- Locks two sliding tubes on a weight bench; each has its own spring-loaded pull pin.
- Datum: outer face of the outer tube, on the pin's axis; outward is positive.
- Inner tube: face at -5 mm, wall 1.5 or 2 mm, holes 12.5 mm.
- Barrel round the pin: bore 12 mm from -5 to 38 mm, then an end wall to 42 mm with a 7.2 mm hole.
- Spring: 11.3 mm outside, 9.3 mm inside, pressing on the barrel's end wall. At 28 mm long it gives 15 N; it must not go below 15 mm.
- Knob: rests on the barrel's end at 42 mm. Its 2.5 mm floor has a 5.4 mm hole, and a 1 mm washer and an M5 lock nut hold it.
- Pulled, the pin must clear the inner tube and stay captive.
- Load: 3.3 kN sideways at the inner tube's face.
- Indoors, sweat. 4,000 a year.

Shear sets the thick end. At 11.8 mm it slides in the 12 mm bore and sees 3,300 / 109 mm² = 30 MPa. I choose C45 for a harder edge where it bears on the thin tube wall, turned from bar and zinc plated.

The tip reaches -13 mm. Behind its 1.5 mm chamfer, 4.5 mm of full diameter stands past a 2 mm wall.

From there the pin steps down:

- At 10 mm a shoulder seats the spring at its 28 mm length, and an 8.6 mm section guides it from inside.
- At 28 mm a second shoulder begins the 7 mm stem. It meets the barrel's end wall after 10 mm of pull. The tip is then at -3 mm, 2 mm inside the barrel's nose, and the spring is still 18 mm long.
- At 42 mm the stem drops to the M5 end, so the knob's floor is clamped against a step. The end runs to 54 mm, enough for floor, washer and lock nut.

The model, in FreeCAD:

```python
"""Plunger. The shoulder of its spring guide ends the stroke on the barrel's floor."""

import FreeCAD as App
import Part
from FreeCAD import Vector

BARREL_FLOOR = 38
BARREL_TOP = 42
PIN_D, PIN_TIP, PIN_SHOULDER, STROKE, SPRING_GUIDE, STEM, STEM_THREAD, STEM_TOP = 11.8, -13, 10, 10, 8.6, 7, 5, 54

stop = BARREL_FLOOR - STROKE

pin = Part.makeCylinder(PIN_D / 2, PIN_SHOULDER - PIN_TIP, Vector(0, 0, PIN_TIP))
guide = Part.makeCylinder(SPRING_GUIDE / 2, stop - PIN_SHOULDER, Vector(0, 0, PIN_SHOULDER))
stem = Part.makeCylinder(STEM / 2, BARREL_TOP - stop, Vector(0, 0, stop))
thread = Part.makeCylinder(STEM_THREAD / 2, STEM_TOP - BARREL_TOP, Vector(0, 0, BARREL_TOP))

tip_edges = [e for e in pin.Edges if e.BoundBox.ZMax < PIN_TIP + 0.1]
pin = pin.makeChamfer(1.5, tip_edges)

top_edges = [e for e in thread.Edges if e.BoundBox.ZMin > STEM_TOP - 0.1]
thread = thread.makeChamfer(0.5, top_edges)

result = pin.multiFuse([guide, stem, thread]).removeSplitter()
Part.show(result)
```
